Scale and dust fall into the open upper ends of our machine's two uprights. Design a closure for them.

Each upright is a steel tube, 50 x 120 mm outside, with 6 mm walls and outer corners of 12 mm radius. Its end is cut square; call that face z = 0. Both long sides are built up: a bed plate butts against one and rises to z = 6, and a spacer plate lies against the other and rises to z = 3. Nothing may therefore stand out beyond the tube's outline.

A side plate of the clamping beam swings over the tube. With the beam closed, it comes down to about z = 12. The closure carries no working load, and it never has to come off. The machine stands in an unheated shop. Quantity: 200 a year.

A flat plate is enough here, since nothing loads it. I cut it by laser from 6 mm S235, weld it on and paint it with the frame.

It measures 46 x 116 mm, 2 mm less than the tube on every side. That leaves a ledge for the weld, which then stays within the tube's outline, clear of the bed plate and the spacer. The plate still laps the 6 mm wall by 4 mm all round. Its corners have a radius of 10 mm, so the ledge keeps its 2 mm width round the tube's 12 mm corners.

At 6 mm thick it takes half of the height under the closed beam and leaves about 6 mm free.

The part in FreeCAD (millimetres):

```python
"""Stand cap."""

import FreeCAD as App
import Part
from FreeCAD import Vector

STAND_W = 50
STAND_D = 120
CAP_T = 6
CAP_INSET = 2
CAP_CORNER = 10


def centred(w, h, thickness, r):
    """A plate centred on the z axis, standing on z = 0, with its upright edges rounded."""
    plate = Part.makeBox(w, h, thickness, Vector(-w / 2, -h / 2, 0))
    upright = [e for e in plate.Edges if e.BoundBox.ZLength > thickness / 2]
    return plate.makeFillet(r, upright)


w = STAND_W
h = STAND_D
thickness = CAP_T

result = centred(w - 2 * CAP_INSET, h - 2 * CAP_INSET, thickness, CAP_CORNER)
Part.show(result)
```
